Each finger of a robot hand has a drive block with three upright screws, and this piece carries their gear motors below it and holds their bearings up against it; 800 are needed a year. Measured from the midpoint between the front screws, on the block's foot, the screws stand at x ±5.1, y 0 and at x 0, y 8.9; the bearing flanges are 9.0 across with undersides 0.6 mm down (rear 11.1), a steel sleeve 8.97 mm across and 10.5 mm long stands between the block and the rear flange, a 5.2 mm nut turns in the 2.5 mm below each bearing, and the 10 mm motors, with M6 x 0.5 noses that have a 6.48 mm pilot, 0.6 mm long, at their foot, have their faces 6.3 mm down (rear 16.8). The block has M2 threads at (±7.5, 10.5) and (0, -4.8), a circuit board 7.1 mm in front needs support 13.5 mm down, neighbouring units stand 20.7 mm apart, and peak thrust is 248 N on each front bearing and 413 N on the rear.

The screws push their bearings down, so this plate hangs on its three M2 screws: 909 N in all, of which the front one takes 384 N, or about 185 MPa. I mill it from 7075, which is light and leads off the motors' heat.

The plate is 6.2 mm thick. Pockets of 9.02 mm centre it on the flanges, and it stops 0.1 mm short of the block, so the screws squeeze the bearings and not the block. The M6 threads run right through, which gives the nuts room to turn; a short 6.5 mm bore at each motor's face centres its pilot.

The rear motor sits lower, on a round tower of 10.1 mm. Its wall is only 0.54 mm round the pocket, but 413 N on 16 mm2 is 25 MPa. In front a rib runs down to 14.3 mm and props the board, with 0.4 mm left for an insulating pad. The outline is 20.4 mm wide, to clear the next unit.

The part in OpenSCAD (millimetres):

```openscad
// Motor plate. z runs up, and its zero lies 51.4 mm above the block's foot.

$fn = 96;
eps = 0.01;

DRIVE_X = 5.1;
DRIVE_Y = 8.9;
DRIVES = [[-DRIVE_X, 0], [DRIVE_X, 0], [0, DRIVE_Y]];  // two for the knuckle, one for the middle joint
MOTOR_D = 10.0;
MOTOR_THREAD = 6.0;
// under its thread each motor's nose has a pilot, which centres it
PILOT_STEP = 0.5;
PILOT_L = 0.6;
PILOT_PLAY = 0.02;
REAR_DROP = 10.5;
THRUST_FLANGE = [9.0, 0.6];
THRUST_NIP = 0.1;
BLOCK_FOOT = -51.4;
PLATE_TOP = BLOCK_FOOT - THRUST_NIP;
MOTOR_FACE = -57.7;
PROP_H = 8.0;
BLOCK_R = 5.1;
BLOCK_CORNER_R = 2.5;
BLOCK_HOLLOW_R = 3.1;
FRONT_HOLLOW = [7.3, -7.95];
BLOCK_BACK = DRIVE_Y + BLOCK_R;
RIB_W = 8.0;
POST_FRONT = -7.1;
STAND_OFF = 0.4;
RIB_FRONT = POST_FRONT + STAND_OFF;
PLATE_SCREWS = [[-7.5, 10.5], [7.5, 10.5], [0, -4.8]];
SCREW_CLEAR = 2.2;
DROPS = [0, 0, REAR_DROP];
PROP_FOOT = MOTOR_FACE - PROP_H;


function polar(length, angle, about = [0, 0]) =
    [about[0] + length * cos(angle), about[1] + length * sin(angle)];

// The direction in which the belt's run from wheel a to wheel b faces outwards.
function facing(a, b) =
    atan2(b[1] - a[1], b[0] - a[0]) - acos((a[2] - b[2]) / norm([b[0] - a[0], b[1] - a[1]]));

function full_turn(angle) = (angle + 720) % 360;

// The outline of a belt laid anticlockwise round wheels [u, v, radius]: radius 0 is a corner, a negative one a hollow.
function belt(wheels) =
    let (n = len(wheels))
    [for (i = [0 : n - 1])
        let (
            wheel = wheels[i],
            r = wheel[2],
            before = facing(wheels[(i + n - 1) % n], wheel),
            after = facing(wheel, wheels[(i + 1) % n]),
            wrap = r > 0 ? full_turn(after - before) : -full_turn(before - after),
            steps = r == 0 ? 0 : max(1, ceil(abs(wrap) / 360 * $fn))
        )
        for (k = [0 : steps]) polar(r, before + wrap * k / max(1, steps), wheel)];

// The same, round the wheels of the right half and their mirror images.
function mirrored(wheels) =
    belt(concat(wheels, [for (i = [len(wheels) - 1 : -1 : 0]) [-wheels[i][0], wheels[i][1], wheels[i][2]]]));

module oblong(u0, u1, v0, v1) {
    translate([u0, v0]) square([u1 - u0, v1 - v0]);
}

// Extrudes a plan (x, y) from z0 to z1.
module along(z0, z1) {
    translate([0, 0, z0]) linear_extrude(height = z1 - z0) children();
}

// A round hole from z0 to z1.
module hole(at, d, z0, z1) {
    translate([at[0], at[1], z0]) cylinder(d = d, h = z1 - z0);
}

// The block's outline round its bores and the rib in front, square behind, for the screws.
module block_plan() {
    polygon(mirrored([
        [RIB_W / 2, RIB_FRONT, 0],
        [FRONT_HOLLOW[0], FRONT_HOLLOW[1], -BLOCK_HOLLOW_R],
        [DRIVE_X, 0, BLOCK_R],
        [DRIVE_X + BLOCK_R - BLOCK_CORNER_R, BLOCK_BACK - BLOCK_CORNER_R, BLOCK_CORNER_R]
    ]));
}

// The tapped hole for a motor's nose, and the bore for its pilot.
module motor_seat(at, face, thread, depth) {
    hole(at, thread, face - eps, face + depth);
    hole(at, thread + PILOT_STEP, face - eps, face + PILOT_L + 0.1);
}

// The plate, with the prop that stands under its front.
module propped_plate() {
    difference() {
        along(PROP_FOOT, PLATE_TOP) block_plan();
        along(PROP_FOOT - eps, MOTOR_FACE) oblong(-12, 12, -2.6, 15);
        for (at = [DRIVES[0], DRIVES[1]])
            hole(at, MOTOR_D + 0.4, PROP_FOOT - eps, MOTOR_FACE);
        along(PROP_FOOT - eps, MOTOR_FACE) difference() {
            oblong(-12, 12, -5.1, 0);
            oblong(-RIB_W / 2 + 0.3, RIB_W / 2 - 0.3, -6, 1);
        }
    }
}

difference() {
    union() {
        propped_plate();
        along(MOTOR_FACE - REAR_DROP, MOTOR_FACE + eps)
            translate([0, DRIVE_Y]) circle(r = BLOCK_R - 0.05);
    }
    for (i = [0 : 2]) {
        hole(DRIVES[i], THRUST_FLANGE[0] + PILOT_PLAY, BLOCK_FOOT - THRUST_FLANGE[1] - DROPS[i], BLOCK_FOOT);
        motor_seat(DRIVES[i], MOTOR_FACE - DROPS[i], MOTOR_THREAD, BLOCK_FOOT - MOTOR_FACE);
    }
    for (at = PLATE_SCREWS)
        hole(at, SCREW_CLEAR, PROP_FOOT - eps, BLOCK_FOOT);
}
```
